An oil damper's 4 mm ground stainless rod needs guiding where it leaves the aluminium barrel.

There is a seat for the guide inside the barrel: 9.0 mm bore, 4 mm deep, entered from the piston's side. Right behind it lies a groove 7.4 mm across with the O-ring that seals the rod, and the guide has to keep that ring in. The barrel allows no screw or clip.

The rod strokes up to about 37 mm, in oil, with light side load. At full extension a 7 mm washer on the rod comes to rest on the guide, held there by about 26 N from the spring.

Play on the rod should stay under 0.1 mm, or the seal will wear unevenly. We fit four per car, 8,000 a year.

With no clip allowed, the guide holds itself by a press fit. It is 9.08 mm in a 9.0 mm seat, and 4 mm long, so it ends flush and closes the O-ring's groove.

Pressing it in squeezes the bore. I therefore bore it 4.15 mm, expecting it to close to about 0.07 mm of play on the rod. The first batch should be gauged after pressing, since this depends on the fit.

Acetal slides well on ground steel and takes up little oil or water, so that play lasts. The washer's 26 N spreads over some 25 mm², about 1 MPa.

It is turned from acetal rod, which holds bore and outside true to each other. The leading end tapers by 0.3 mm over 0.8 mm, so it enters the seat straight without shaving itself.

The part in build123d (millimetres):

```python
"""Rod guide."""

from math import radians, tan
from build123d import *

ROD_D = 4
GUIDE_SEAT = 9
GUIDE = 4
X = Vector(1, 0, 0)


def rounded(corners, closed=True):
    """Lines through corners, given as (point, radius), with an arc at each that has a radius."""
    ends = []
    for k, (corner, radius) in enumerate(corners):
        a, b = ((corners[j % len(corners)][0] - corner).normalized() for j in (k - 1, k + 1)) if radius else (X, X)
        leg = radius / tan(radians(a.get_angle(b)) / 2) if radius else 0
        ends.append((corner + a * leg, -a, corner + b * leg))
    edges = []
    for k, (start, way, end) in enumerate(ends):
        if k or closed:
            edges.append(Edge.make_line(ends[k - 1][2], start))
        if corners[k][1]:
            edges.append(Edge.make_tangent_arc(start, way, end))
    return Wire(edges)


def outline(corners):
    """A face through corners (x, y) or (x, y, radius)."""
    if sum(a[0] * b[1] - a[1] * b[0] for a, b in zip(corners, [*corners[1:], corners[0]])) < 0:
        corners = corners[::-1]
    return Face(rounded([(Vector(*c[:2]), c[2] if len(c) > 2 else 0) for c in corners]))


def turned(profile, mode=Mode.ADD, at=Location()):
    """The corners (radius, z) revolved about z."""
    add(at * Solid.revolve(Plane.XZ * outline(profile), 360, Axis.Z), mode=mode)


GUIDE_BORE, GUIDE_R = ROD_D + 0.15, GUIDE_SEAT / 2 + 0.04  # the bore closes as the guide is pressed in
ROD_GUIDE = [(GUIDE_BORE / 2, 0), (GUIDE_R, 0), (GUIDE_R, GUIDE - 0.8), (GUIDE_R - 0.3, GUIDE), (GUIDE_BORE / 2, GUIDE)]

with BuildPart() as part:
    turned(ROD_GUIDE)

result = part.part
```
